- Balances a shaker platform that a crank carries round at 12.5 mm from the shaft axis.
- Platform mass 7 kg. Flasks add 0 to 7 kg at up to 550 rpm, and up to 10 kg at up to 400 rpm. No more than 160 N may be left in any of these cases.
- Datum: shaft axis, on the crank web's top face, with the crank pin towards +x.
- The web is 48 mm across and 6 mm thick, with two M6 threads at x −10, y ±11.
- The pin's shoulder is 19 mm across, centred at x 12.5.
- Screw heads under the platform pass 16.8 mm above the web.
- Free radius: 180 mm.
- Damp, warm air; occasional splashes.
- 400 needed a year.

No fixed weight suits every load, so I aim for the middle: 7 kg plus 3.5 kg, or 10.5 kg at 12.5 mm, which is 131 kg·mm. At 550 rpm, 3.5 × 41.5 = 145 N is then left both empty and with 7 kg. With 10 kg at 400 rpm it is 6.5 × 21.9 = 142 N.

The height allows 15 mm plate with 1.8 mm to spare. A sector of 120 mm radius and 150° weighs 2.3 kg with its centre of mass at 57 mm, which gives the 131 kg·mm. Its straight edge lies on the shaft axis, 3 mm clear of the pin's shoulder.

Steel S235 is cheap and dense enough. The outline is laser cut, then two holes are drilled and countersunk so that the screw heads stay below the top face. The weight pulls outwards with about 435 N, shared by two M6 screws. Zinc plating protects it from the damp.

The part in CadQuery (millimetres):

```python
"""Counterweight."""

from math import cos, radians, sin
import cadquery as cq

SINKS = {4: (4.5, 9.2), 5: (5.5, 11.4), 6: (6.6, 15.6)}  # hole and countersink for ISO 10642; M6 lies 1 deeper
WEB_D = 48
WEIGHT_R, WEIGHT_ANGLE, WEIGHT_T, WEIGHT_BOLTS = 120, 150, 15, [(-10, -11), (-10, 11)]


# 2.3 kg at 57 mm cancels 10.5 kg on the 12.5 mm throw: 7 kg of table and tray, and a middling load.
# Empty or with 7 kg at 550 rpm, and with the full 10 kg at its 400 rpm, about 145 N is left.
half = radians(WEIGHT_ANGLE / 2)
x, y = -WEIGHT_R * cos(half), WEIGHT_R * sin(half)
weight = (
    cq.Workplane("XY")
    .moveTo(x, y)
    .threePointArc((-WEIGHT_R, 0), (x, -y))
    .lineTo(0, -WEB_D / 2)
    .lineTo(0, WEB_D / 2)
    .close()
    .extrude(WEIGHT_T)
    .edges("|Z")
    .fillet(8)
    .faces(">Z")
    .workplane(origin=(0, 0, WEIGHT_T))
    .pushPoints(WEIGHT_BOLTS)
    .cskHole(*SINKS[6], 90)
)

result = weight
```
